An idler gear in a toy's gear case needs an axle that is held at one end only. Measure inward from the case's outer face.

The ABS wall has a 1.18 mm hole that grips from 0.4 to 2.4 mm, and a recess 2.2 mm across and 0.4 deep at the outside. The idler is acetal, with a 1.28 mm bore lying from 2.95 to 6.35 mm; its teeth centre on 4.65. A larger gear sweeps across the axis from 6.45 mm on. Outside, a rubber tyre runs 0.4 mm off the case.

Tooth forces load the idler with up to 2.7 N at motor stall, always across the axis. The axle is fitted from outside before the gear goes in, and must never work out toward the tyre. We need 200,000 a year.

The load acts up to 2.25 mm beyond the wall's grip. On a 1.2 mm peg that is 2.7 x 2.25 / 0.17 = 36 MPa, too near the yield of ABS for a peg moulded with the wall. Steel carries it easily and barely bends, so the idler stays square to its partners.

The pin is headed from wire and is 6.0 mm long overall. It reaches through all but the last 0.35 mm of the idler's bore and stops 0.45 mm short of the large gear. The 1.2 mm shank is knurled where it stands in the 1.18 mm hole. The rest is smooth and leaves the gear 0.08 mm of play.

A head 2.0 mm across and 0.4 thick fills the recess and ends flush with the case, so the tyre keeps its full 0.4 mm. It also sets the depth when the pin is pressed in. A 0.2 mm chamfer leads the tip.

CAD program (build123d, mm):

```python
"""Idler pin. Knurled where it stands in the wall of the gear case, and pressed in up to its head. The case's outer face lies at z = 7, and inward is toward -z."""

import math
from build123d import *

IDLER_PIN_D = 1.2
IDLER_PIN_LENGTH = 6
IDLER_HEAD = (2, 0.4)
SHAFT_POINT = 0.2
TUB_OUTER = 7


def tan(degrees):
    return math.tan(math.radians(degrees))


class Post(BasePartObject):
    """A round boss or hole along z, d across at z[0], narrowing by the draft toward z[1], where it may have a lead-in."""

    def __init__(self, at, d, z, draft=0, lead=0, mode=Mode.ADD):
        super().__init__(round_bar(d, abs(z[1] - z[0]), draft, lead, Plane((at[0], at[1], z[0]), x_dir=(1, 0, 0), z_dir=(0, 0, z[1] - z[0]))), mode=mode)


def round_bar(d, length, draft, lead, plane):
    r0, r1 = d / 2, d / 2 - length * tan(draft)
    tip = [(r1, length - lead), (r1 - lead, length)] if lead else [(r1, length)]
    section = Face(Wire.make_polygon([plane.from_local_coords((r, 0, z)) for r, z in [(0, 0), (r0, 0), *tip, (0, length)]]))
    return Solid.revolve(section, 360, Axis(plane.origin, plane.z_dir))


neck = TUB_OUTER - IDLER_HEAD[1]
with BuildPart() as pin:
    Post((0, 0), IDLER_PIN_D, (neck, TUB_OUTER - IDLER_PIN_LENGTH), lead=SHAFT_POINT)
    Post((0, 0), IDLER_HEAD[0], (neck, TUB_OUTER))

result = pin.part
```
